Two pump motors hang inside a sealed plastic tower under water. One part closes the tower's top, carries both motors and lets their shafts out.

Datum: centre of the tower's top face, z up.

- Tower: 144 mm diameter. Bosses for 4.2 mm screws at (±36, ±40) and (0, ±17).
- Motors at (±36, 0): 57 mm diameter, 1.05 kg, face at z 0, with a pilot 21.9 mm wide and 2 mm high. M4 holes at y ±21; their screws pass through inside the O-rings, so each has a 9 mm bonded seal under its head.
- An O-ring of 62 mm bore lies in the tower's face round each motor.
- Each 8 mm shaft needs a 22 x 7 mm lip seal, concentric with the pilot.
- Posts of another cover stand beyond y ±50. Impellers start at z 30.
- The motors lose 58 W together, which must go into the water flowing above.
- Chlorinated or salt water, 0.59 bar outside.
- 2,000 a year.

Heat decides the material. Plastic would insulate the motors, and aluminium would pit in salted pool water. 316 conducts well enough through 4 mm and resists the water. With the pump flow running over it, I expect the plate to warm by some 10 K, to be tested.

Strength is no issue: 0.59 bar over a 64 mm ring gives about 5 MPa.

The plate follows the tower's round edge, with flat sides at y ±46 to clear the posts. Over each motor a 28 mm boss rises to z 9. One 22 mm bore through it takes the motor's pilot for 2 mm and the seal for 7 mm, so shaft and seal share one centre.

Four screws hold the plate near its edge. Two more in the middle pull the tower's narrow web up against it, where both O-rings pass close together.

Casting forms the bosses without milling them from thick bar. Only the sealing face is ground, and the two bores, cast at 20 mm, are bored out and reamed to 22 mm.

The part in build123d (millimetres):

```python
"""Pump plate. Both pump motors hang on it, and the whole flow runs over it: their 58 W should warm it by some 10 K.

The tower's top face, z 0 in the brief, lies at z 228 here.
"""

import math
from build123d import *

DRAFT = 1
CLEAR = 4.6
FLANGE_T = 4
SEAL_OD, SEAL_W, PILOT_H = 22, 7, 2
TOWER_R, TOWER_Z = 72, 228
PUMP_PLATE_Y = 46
WEB_SCREW_Y = 17
PUMP_X = 36
PUMP_SCREW_Y = 21
TOP = Plane.XY
SIDE = Plane.XZ
CUT, KEEP = Mode.SUBTRACT, Mode.INTERSECT


def corners(outline):
    """Each corner with its radius and the directions in which the outline comes and goes."""
    points = [Vector(p[0], p[1]) for p in outline]
    for k, p in enumerate(points):
        yield p, (*outline[k], 0)[2], (p - points[k - 1]).normalized(), (points[(k + 1) % len(points)] - p).normalized()


def sketch(outline, h=0, on=TOP):
    ends, edges = [], []
    for p, r, come, go in corners(outline):
        half = math.acos(max(min(come.dot(go), 1), -1)) / 2
        ends.append((p - come * r * math.tan(half), p + (go - come).normalized() * r * (1 / math.cos(half) - 1) if r else None, p + go * r * math.tan(half)))
    for (a, middle, b), after in zip(ends, ends[1:] + ends[:1]):
        if middle is not None:
            edges.append(Edge.make_three_point_arc(a, middle, b))
        if (after[0] - b).length > 1e-6:
            edges.append(Edge.make_line(b, after[0]))
    return on.offset(h) * Face(Wire(edges))


def lean(depth, draft=DRAFT):
    return abs(depth) * math.tan(math.radians(draft))


def turned(profile, at=(0, 0), on=TOP):
    """A profile of (radius, height) revolved about the plane's normal."""
    return on * (Pos(*at) * Solid.revolve(sketch(profile, 0, SIDE), 360, Axis.Z))


def peg(at, d, h0, h1, draft=0, on=TOP):
    return turned([(0, h0), (d / 2, h0), (d / 2 - lean(h1 - h0, draft), h1), (0, h1)], at, on)


def seal_boss(at, h, on=TOP):
    """Stands on a motor's seat at h, round its pilot and lip seal."""
    r, top = SEAL_OD / 2 + 3, h + PILOT_H + SEAL_W
    return turned([(0, h + 1), (r + 1.5, h + 1), (r + 1.5, h + FLANGE_T), (r + 0.2, h + FLANGE_T, 0.8), (r, top, 0.8), (0, top)], at, on)


def seal_bore(at, h, reamed, on=TOP):
    r, top = SEAL_OD / 2, h + PILOT_H + SEAL_W
    return turned([(0, h), (r + 0.5, h), (r, h + 0.5), (r, top), (0, top)], at, on) if reamed else peg(at, SEAL_OD - 2, h - 1, top, on=on)


PUMPS = [(PUMP_X, 0), (-PUMP_X, 0)]
PUMP_SCREWS = [(x, y) for x, _ in PUMPS for y in (-PUMP_SCREW_Y, PUMP_SCREW_Y)]
PUMP_PLATE_SCREWS = [(x, side * (PUMP_PLATE_Y - 6)) for x, _ in PUMPS for side in (-1, 1)]
PUMP_PLATE_SCREWS += [(0, side * WEB_SCREW_Y) for side in (-1, 1)]  # hold the web between the motors, and the O-rings in it, up against the plate
machined = True
stock = 0.0

with BuildPart() as plate:
    with BuildSketch(TOP.offset(TOWER_Z - stock)) as outline:
        Circle(TOWER_R - 0.5)
        Rectangle(2 * TOWER_R, 2 * PUMP_PLATE_Y, mode=KEEP)
        fillet(outline.vertices(), 10)
        with Locations(*PUMP_PLATE_SCREWS):
            Circle(CLEAR / 2, mode=CUT)
        with Locations(*PUMP_SCREWS):
            Circle(2.2, mode=CUT)
    extrude(amount=FLANGE_T + stock)
    add([seal_boss(at, TOWER_Z) for at in PUMPS])
    add([seal_bore(at, TOWER_Z, machined) for at in PUMPS], mode=CUT)

result = plate.part
```
